This table carries fixtures on a linear stage, riding over two rails (41 mm over both, tops at z 23.5) on circulating 3.5 mm balls whose loaded rows lie at x ±20.8, z 20.5; x and y count from its middle, z from the stage's underside. The 60 mm square top at z 30 needs M4 on a 50 square and M3 on a 32 square, eight each, and the left side M3 at y ±5, z 26; underneath come a nut bracket 25 by 13 at y −1.5 with M3 at x ±9, y −5.5 and 2.5, and sensor flags with M2 at x 8, y −20, −15, 22 and 27. End caps return the balls at x ±26.8 and fix by M1.6 at x/z ±20.5/26.8 and 2 mm pegs at ±12/27; 10 kg may stand at the edge; 500 a year, dry rooms.

The table is its own ball block, so it needs raceways at 60 HRC: 100Cr6, milled, drilled from both ends, induction hardened, then ground on top, sides and raceways, and nickel-plated with the raceways masked: even 0.005 mm of nickel there would raise the balls' preload from 0.002 mm to 0.007, and would flake under them.

A saddle 42.2 mm wide leaves 0.6 mm beside the rails and 0.5 above them, under a 6 mm deck. The balls return through 3.9 mm bores, with 1.25 mm of steel outside and 1.1 mm towards the raceway's relief slot. The vee raceways flare 0.3 mm at their ends and are crowned by 0.01 mm over the next 4, so a ball takes its load gradually when weight stands at the edge.

All M3 fixture holes are blind, drilled 5.2 mm deep, so no screw comes through onto a rail. The nut bracket is pushed against the far wall of a pocket 0.8 mm deep, which squares it to the raceways. Its screws come from above, with their heads sunk 3.3 mm.

The model, in FreeCAD:

```python
"""Table."""

import math

import FreeCAD as App
import Part
from FreeCAD import Vector

EDGE = 0.3  # broken edges and lead-ins
PITCH = {1.6: 0.35, 2: 0.4, 2.5: 0.45, 3: 0.5, 4: 0.7}  # ISO coarse threads
CLEAR = {1.6: 1.8, 2: 2.4, 2.5: 2.9, 3: 3.4, 4: 4.5}  # ISO 273 medium clearance holes
MOUTH = 0.4  # a tapped hole is countersunk this much over its size
ROOT_R = 0.5  # inside corners of the hardened pieces
BALL_D = 3.5
BALL_X = 20.8
BALL_Z = 20.5
PRELOAD = 0.002  # the balls are this much larger than the room between opposite flanks
FLANK = (BALL_D - PRELOAD) / 2
ENTRY, ENTRY_L = 0.3, 1.5  # every raceway flares at its ends, wider than the turn that feeds it
CROWN, CROWN_L = 0.01, 4  # behind the flare the table's raceways are crowned, so that a ball takes its load gradually
TABLE_EASES = [(0, ENTRY), (ENTRY_L, CROWN), (ENTRY_L + CROWN_L, 0)]
TURN_R, RETURN_D = 3, 3.9  # turn in the caps and return bore
RETURN_X = BALL_X + 2 * TURN_R
RELIEF_W, RELIEF_REACH = 1, 2.95  # slot at each raceway's root, room for the grinding wheel's edge
TABLE_W, TABLE_L, TABLE_LOW, TABLE_TOP = 60, 60, 17, 30
SADDLE_X, ROOF_Z = 21.1, 24
RING = [(u, v) for u in (-1, 0, 1) for v in (-1, 0, 1) if u or v]
TABLE_M4, TABLE_M4_TAP = [(25 * u, 25 * v) for u, v in RING], 4.5
TABLE_M3, TABLE_M3_TAP = [(16 * u, 16 * v) for u, v in RING], 4.4  # blind, so that no payload screw reaches a rail; screws enter 3.5 at most
TABLE_SIDE_Y, TABLE_SIDE_Z, TABLE_SIDE_TAP = (-5, 5), 26, 4.5  # M3 for an outside flag
M3_BORE, M3_SINK = 6, 3.3  # counterbore for ISO 4762 M3
CAP_SCREWS = [(-20.5, 26.8), (20.5, 26.8)]
CAP_TAP = 4
CAP_PEGS = [(-12, 27), (12, 27)]
PEG_L = 1.8
PEG_HOLE = 2.1
BRACKET_L = 13
BRACKET_Y = -1.5
BRACKET_SCREWS = [(x, y) for x in (-9, 9) for y in (-4, 4)]
NEST_W, NEST_L, NEST_R, NEST_DEEP = 27.6, BRACKET_L + 0.05, 1, 0.8  # pocket for the bracket in the table's roof
FLAG_X, FLAG_Y, FLAG_HOLES = 8, (-17.5, 24.5), (-2.5, 2.5)
DOWN = Vector(0, 0, -1)


def rod(d, depth, mouth, into):
    """A cylinder that runs from mouth in the direction into."""
    return Part.makeCylinder(d / 2, depth, mouth, into)


def lead_in(d, mouth, into, size=EDGE):
    """A 45 degree chamfer in the mouth of a hole."""
    return Part.makeCone(d / 2 + size, d / 2 - 0.1, size + 0.1, mouth, into)


def drill_depth(size, thread):
    """How deep the core hole of a blind thread goes."""
    return thread + 1.6 * PITCH[size]


def tapped(size, thread, mouth, into, through=False):
    """A tapped hole."""
    tools = [rod(size, thread, mouth, into)]
    if not through:
        tools.append(rod(size - PITCH[size], drill_depth(size, thread), mouth, into))
    tools.append(lead_in(size, mouth, into, MOUTH / 2))
    return tools


def counterbored(size, bore, sink, depth, mouth, into):
    """A screw's clearance hole and the room for its head."""
    return [rod(CLEAR[size], depth, mouth, into), rod(bore, sink, mouth, into)]


def raceway(ease, y):
    """The room for a loaded row, between four flanks: two lie in a rail, two in the table. ease sets the flanks back."""
    r = math.sqrt(2) * (FLANK + ease)
    corners = [(r, 0), (0, r), (-r, 0), (0, -r), (r, 0)]
    return Part.makePolygon([Vector(BALL_X + u, y, BALL_Z + v) for u, v in corners])


def raceways(length, eases):
    """Both raceways with their reliefs. eases: (distance from each end, how far the flanks are set back there)."""
    half = [(length / 2 - back, ease) for back, ease in eases]
    stations = half + [(-y, ease) for y, ease in reversed(half)]
    groove = Part.makeLoft([raceway(ease, y) for y, ease in stations], True, True)
    relief = Part.makeBox(2 * RELIEF_REACH, length, RELIEF_W,
                          Vector(BALL_X - RELIEF_REACH, -length / 2, BALL_Z - RELIEF_W / 2))
    right = [groove, relief]
    return right + [s.mirror(Vector(0, 0, 0), Vector(1, 0, 0)) for s in right]


deck = TABLE_TOP - ROOF_Z

table = Part.makeBox(TABLE_W, TABLE_L, TABLE_TOP - TABLE_LOW, Vector(-TABLE_W / 2, -TABLE_L / 2, TABLE_LOW))
table = table.makeChamfer(EDGE, [e for e in table.Edges if e.CenterOfMass.z > TABLE_TOP - 0.1])

saddle = Part.makeBox(2 * SADDLE_X, TABLE_L, ROOF_Z - TABLE_LOW, Vector(-SADDLE_X, -TABLE_L / 2, TABLE_LOW))
saddle = saddle.makeFillet(ROOT_R, [e for e in saddle.Edges
                                    if e.CenterOfMass.z > ROOF_Z - 0.1 and abs(e.CenterOfMass.x) > SADDLE_X - 0.1])
table = table.cut(saddle)
for x in (-RETURN_X, RETURN_X):
    table = table.cut(rod(RETURN_D, TABLE_L, Vector(x, -TABLE_L / 2, BALL_Z), Vector(0, 1, 0)))

table = table.cut(raceways(TABLE_L, TABLE_EASES))

nest = Part.makeBox(NEST_W, NEST_L, NEST_DEEP, Vector(-NEST_W / 2, BRACKET_Y - NEST_L / 2, ROOF_Z))
nest = nest.makeFillet(NEST_R, [e for e in nest.Edges if abs(e.CenterOfMass.z - ROOF_Z - NEST_DEEP / 2) < 0.1])
table = table.cut(nest)

holes = []
for x, y in TABLE_M4:
    if x:
        holes += tapped(4, TABLE_M4_TAP, Vector(x, y, TABLE_TOP), DOWN)
    else:
        holes += tapped(4, deck, Vector(x, y, TABLE_TOP), DOWN, through=True)
for x, y in TABLE_M3:
    holes += tapped(3, TABLE_M3_TAP, Vector(x, y, TABLE_TOP), DOWN)
for y in FLAG_Y:
    for step in FLAG_HOLES:
        holes += tapped(2, deck, Vector(FLAG_X, y + step, TABLE_TOP), DOWN, through=True)
for x, y in BRACKET_SCREWS:
    holes += counterbored(3, M3_BORE, M3_SINK, deck, Vector(x, BRACKET_Y + y, TABLE_TOP), DOWN)
for y in TABLE_SIDE_Y:
    holes += tapped(3, TABLE_SIDE_TAP, Vector(-TABLE_W / 2, y, TABLE_SIDE_Z), Vector(1, 0, 0))
for end in (-1, 1):
    into = Vector(0, -end, 0)
    for x, z in CAP_SCREWS:
        holes += tapped(1.6, CAP_TAP, Vector(x, end * TABLE_L / 2, z), into)
    for x, z in CAP_PEGS:
        mouth = Vector(x, end * TABLE_L / 2, z)
        holes += [rod(PEG_HOLE, PEG_L + 0.5, mouth, into), lead_in(PEG_HOLE, mouth, into)]
    for x in (-RETURN_X, RETURN_X):
        holes.append(lead_in(RETURN_D, Vector(x, end * TABLE_L / 2, BALL_Z), into, MOUTH / 2))
table = table.cut(holes)

result = table
Part.show(result)
```
